Rental crews grease this electric cylinder through a threaded hole in its barrel. Between services the hole must be shut against dust and drinks.

- Hole: M10 x 1 through a 6 mm aluminium wall, with a flat face outside.
- Seal: a bonded washer, 10.7 x 16 x 1.5, under the closure.
- Behind the wall a nut block passes on plastic wear bands, which have about 0.1 mm to spare. The closure must never reach it, even if someone loses the washer.
- Switch slots start 11.9 mm from the hole's centre, on both sides.
- It is opened often, with ordinary hand tools.
- Quantity: 500 a year.

A lost washer is the case that matters, because the plug can then go 1.5 mm deeper. The shank is 5.5 mm long, half a millimetre less than the wall. A 6 mm shank would end level with a 63 mm bore, but the bore is drawn to H11 and may be 0.19 mm wider, which thins the wall to 5.9 mm. Without the washer such a plug would stand 0.1 mm into the bore, and the wear bands would rub on it when the nut block leans that way. At 5.5 mm it stays 0.4 mm short of even the widest bore; with the washer, 4 mm goes in.

The head is 16 mm across, matching the washer and staying 3.9 mm clear of the switch slots. It is only 3 mm high, to be hard to knock. A 4 mm hexagon socket, 3 deep, takes a common key and needs no room around the head for a spanner.

Under the head the shank keeps its full 10 mm for 0.8 mm, just over half the washer's thickness. This land centres the washer to within 0.35 mm, so its rubber doesn't reach over the hole. Below the land the thread is relieved to 8.5 mm over 1.2 mm, so the plug seats squarely on the washer. A relief right up to the head would let the washer hang 1.1 mm low, with its rubber over the edge of the hole, and leak. The relief reaches 0.5 mm into the wall and leaves 3.5 mm of thread there, enough for a plug that carries only its own tightening. Without the washer the land catches on the hole's thread, but it could be forced in, so the shank's length doesn't count on it.

It is turned from free-cutting steel, the socket is broached, and zinc plating protects it. Steel keeps the socket's corners sharp through frequent opening.

The part in build123d (millimetres):

```python
"""Grease plug."""

from build123d import *

LEAD_IN = 0.5  # chamfer on the rim of the head
SQUARE = 75
BARREL_BORE = 63  # drawn to H11
PLUG_THREAD, PLUG_PITCH = 10, 1
PLUG_L = (SQUARE - BARREL_BORE) / 2 - 0.5  # stays out of the widest bore even without its seal
PLUG_D, PLUG_HEAD, PLUG_KEY = 16, 3, 4
PLUG_SOCKET, PLUG_PILOT, PLUG_PILOT_DEPTH = 3, 4.1, 4
PLUG_LAND, PLUG_RELIEF_W = 0.8, 1.2  # the land centres the bonded seal, which is 1.5 thick
DOWN = (Align.CENTER, Align.CENTER, Align.MAX)


def half_section(points):
    """The sketch of a turned shape, through points (diameter, z)."""
    with BuildSketch(Plane.XZ) as section:
        Polygon(*[(d / 2, z) for d, z in points], align=None)
    return section.sketch


def to_axis(points):
    """The sketch between a profile and the axis."""
    return half_section([(0, points[0][1]), *points, (0, points[-1][1])])


def drilled(d, depth):
    """Blind holes down from the current locations, with the drill's point."""
    Cylinder(d / 2, depth, align=DOWN, mode=Mode.SUBTRACT)
    with Locations((0, 0, -depth)):
        Cone(0, d / 2, 0.3 * d, align=DOWN, mode=Mode.SUBTRACT)


def hexagon(across, z=0):
    with BuildSketch(Plane.XY.offset(z)) as sketch:
        RegularPolygon(across / 2, 6, major_radius=False)
    return sketch.sketch


PLUG_RELIEF = PLUG_THREAD - 1.5 * PLUG_PITCH
PLUG_OUTSIDE = [(PLUG_THREAD - 1.4, -PLUG_L), (PLUG_THREAD, 0.7 - PLUG_L), (PLUG_THREAD, -PLUG_LAND - PLUG_RELIEF_W), (PLUG_RELIEF, -PLUG_LAND - PLUG_RELIEF_W),
                (PLUG_RELIEF, -PLUG_LAND), (PLUG_THREAD, -PLUG_LAND), (PLUG_THREAD, 0), (PLUG_D, 0),
                (PLUG_D, PLUG_HEAD - LEAD_IN), (PLUG_D - 2 * LEAD_IN, PLUG_HEAD)]

with BuildPart() as plug:
    revolve(to_axis(PLUG_OUTSIDE), Axis.Z)
    with Locations((0, 0, PLUG_HEAD)):
        drilled(PLUG_PILOT, PLUG_PILOT_DEPTH)
    extrude(hexagon(PLUG_KEY, PLUG_HEAD), -PLUG_SOCKET, mode=Mode.SUBTRACT)

result = plug.part
```
